- Main plate of a band saw's sliding frame; it carries both wheels and closes their covers behind.
- Datum: drive axis; x toward idler, v up, mm; plate leans back 30°.
- Drive housing: barrel 150, six M12 on 205.
- Idler, x 1681: axle 58, travel -36/+10.
- Tensioner behind: thrust pin 40 at 1778/0; M12 at 1499/0, 1833/±135.
- Band's pull: 28.4 kN, 105 before the rear face.
- Box beam, front: x 307–1368, v 325–465.
- Passing through: slides and lift cylinder, x 307–1353, to v 154; lift bracket, x 365–502, to v 185; 400 mm bar, x 645–1049, to v 243.
- Inside covers: x -281 to 1959, v -312 to 469.
- Hinges, M8: x -147/-118/203/232/1448/1477/1785/1814, v 441.
- Latches, M5: -259/-105, -241/-105, 1873/-230, 1884/-244.
- Switches, M5: -259/110, -233/110, 1911/250, 1937/250.
- Clips, M6: x 323/905/1347, v 452; trough, M6: x -217/-12/193, v -240; valve, M6: x 1620/1710, v 312.
- Sensor, M12x1: 1503/112.
- Hands reach round the rear edge; 300 a year.

One plate, 2232 x 773 x 15 mm, holds both wheels in one plane. It is laser-cut from S235, which welds well to the beam. The drive housing's seat is bored only after welding and stress relief, which would otherwise shift it.

The throat is open up to v 186 for slides, cylinder and lift bracket. A 400 mm bar reaches v 243, so a notch from x 528 to 1097 rises to v 325, the beam's lower edge.

Only a strip 140 mm high is left there. The pull lies 97.5 mm from the plate's middle and bends it with 2.77 kN m. It also runs 395 mm below the strip's middle, and bends the strip in its own plane with 11.2 kN m. Alone, the strip would see 2,770,000 / 5250 mm³ + 11,200,000 / 49,000 mm³ + 28,400 / 2100 mm² = 528 + 229 + 14 = 771 N/mm² and yield; hence the box beam.

At the thrust pin, 15 mm is ample: 28,400 / (40 x 15) = 47 N/mm². The idler's axle runs in a slot 72 mm wide, with 7 mm of room all round. The rear outline is chamfered by 0.4 mm for the hands.

The part in CadQuery (millimetres):

```python
"""Back plate. The origin lies 783 from the drive axis toward the idler; z is the brief's v, and the rear face is at y = 0."""

import math
import cadquery as cq


def about(size, middle=0):
    """The two ends of a size that is centred on middle."""
    return middle - size / 2, middle + size / 2


def circle(d, count, middle, start=45):
    """Points on a pitch circle about middle."""
    angles = [math.radians(start + 360 * k / count) for k in range(count)]
    return [(middle[0] + d / 2 * math.cos(a), middle[1] + d / 2 * math.sin(a)) for a in angles]


def spot(place, *point):
    """Where a point of a placed piece lies on the plate, as x and z."""
    p = place.toWorldCoords(point)
    return p.x, p.z


CLEAR = {4: 4.5, 5: 5.5, 6: 6.6, 8: 9, 10: 11, 12: 13.5, 16: 17.5, 20: 21}
EDGE_BREAK = 0.4  # chamfer on the cut edges of plate and sheet that a hand meets
COLUMN_X = (-386, 469)
BAND_L = 5000
BAND_T = 1.3
WHEEL_D = 520
BAND_R = (WHEEL_D + BAND_T) / 2
DRIVE_X = -783
IDLER_X = DRIVE_X + BAND_L / 2 - math.pi * BAND_R
PLATE_T, FRAME_TOP, FRAME_LOW, SHOULDER = 15, 465, -308, 186
BEAM_H = 140
THROAT_X = (-255, 314)
BEAM_LOW = FRAME_TOP - BEAM_H
SLEEVE = 180
SLEEVE_X = about(SLEEVE, COLUMN_X[0])
RIGHT_CHEEK_X = (570, 570 + PLATE_T)
CLIP_HOLES = [(x, 452) for x in (-460, 122, 564)]
TROUGH_HOLES = [(x, -240) for x in (-1000, -795, -590)]
IDLER_EDGE = [(1172, FRAME_TOP), (1172, -207), (1054, FRAME_LOW)]
IDLER_CORNER_R = 66
DRIVE_EDGE = [(-1060, FRAME_TOP), (-1060, -205), (-975, FRAME_LOW)]
DRIVE_CORNER_R = 42
HINGE_V = 470
HINGE_HOLES = [(16, -29), (45, -29)]
HINGES = {"idler": ((710, -1), (986, 1)), "drive": ((-885, -1), (-596, 1))}  # middle, and the side of the fixed leaf
CHAMFER = (IDLER_EDGE[1][0] - IDLER_EDGE[2][0], IDLER_EDGE[1][1] - FRAME_LOW)
LATCHES = {
    "idler": cq.Plane(
        (IDLER_EDGE[2][0] + CHAMFER[0] / 2, 0, FRAME_LOW + CHAMFER[1] / 2),
        (-CHAMFER[0], 0, -CHAMFER[1]),
        (0, -1, 0),
    ),
    "drive": cq.Plane((DRIVE_EDGE[1][0], 0, -105), (0, 0, 1), (0, -1, 0)),
}
LATCH_HOLES = [(0, -18, 0), (0, -36, 0)]
INTERLOCKS = {
    "idler": cq.Plane((IDLER_EDGE[1][0], 0, 250), (1, 0, 0), (0, -1, 0)),
    "drive": cq.Plane((DRIVE_EDGE[1][0], 0, 110), (-1, 0, 0), (0, -1, 0)),
}
INTERLOCK_HOLES = [(-18, 0, 0), (-44, 0, 0)]
HOUSING_D = 150
HOUSING_HOLES = circle(205, 6, (DRIVE_X, 0), 0)
TENSION_RANGE = (-36, 10)
JACKS = [(716, 0), (1050, 135), (1050, -135)]
THRUST_PIN = (995, 0)
THRUST_PIN_D = 40
AXLE_D = 60
BREAK_SENSOR = (720, 112)
VALVE_X = 882
VALVE_BRACKET_HOLES = [(x, 312) for x in about(90, VALVE_X)]

right, left = RIGHT_CHEEK_X[0], SLEEVE_X[0]
throat = [
    (right, -210),
    (right, SHOULDER),
    (THROAT_X[1], SHOULDER),
    (THROAT_X[1], BEAM_LOW),
    (THROAT_X[0], BEAM_LOW),
    (THROAT_X[0], SHOULDER),
    (left, SHOULDER),
    (left, -215),
]
outline = [*IDLER_EDGE, (672, FRAME_LOW), *throat, (-570, FRAME_LOW), *DRIVE_EDGE[::-1]]

hinges = [(x + hand * u, HINGE_V + v) for pair in HINGES.values() for x, hand in pair for u, v in HINGE_HOLES]
latches = [spot(s, *h) for s in LATCHES.values() for h in LATCH_HOLES]
interlocks = [spot(s, *h) for s in INTERLOCKS.values() for h in INTERLOCK_HOLES]

# the XZ workplane faces -y, so the plate and its cuts run to negative depths
plate = (
    cq.Workplane("XZ")
    .polyline(outline)
    .close()
    .extrude(-PLATE_T)
    .edges(cq.selectors.NearestToPointSelector((IDLER_EDGE[0][0], PLATE_T / 2, FRAME_TOP)))
    .fillet(IDLER_CORNER_R)
    .edges(cq.selectors.NearestToPointSelector((DRIVE_EDGE[0][0], PLATE_T / 2, FRAME_TOP)))
    .fillet(DRIVE_CORNER_R)
    .faces("<Y")
    .edges()
    .chamfer(EDGE_BREAK)
)

result = (
    plate
    .pushPoints([(DRIVE_X, 0)]).circle(HOUSING_D / 2).cutBlind(-PLATE_T)
    .pushPoints(HOUSING_HOLES).circle(CLEAR[12] / 2).cutBlind(-PLATE_T)
    .pushPoints([(IDLER_X + sum(TENSION_RANGE) / 2, 0)])
    .slot2D(TENSION_RANGE[1] - TENSION_RANGE[0] + AXLE_D + 12, AXLE_D + 12)
    .cutBlind(-PLATE_T)
    .pushPoints([THRUST_PIN]).circle(THRUST_PIN_D / 2).cutBlind(-PLATE_T)
    .pushPoints([*JACKS, BREAK_SENSOR]).circle(12 / 2).cutBlind(-PLATE_T)
    .pushPoints(hinges).circle(8 / 2).cutBlind(-PLATE_T)
    .pushPoints(CLIP_HOLES + TROUGH_HOLES + VALVE_BRACKET_HOLES).circle(6 / 2).cutBlind(-PLATE_T)
    .pushPoints(latches + interlocks).circle(5 / 2).cutBlind(-PLATE_T)
)
```
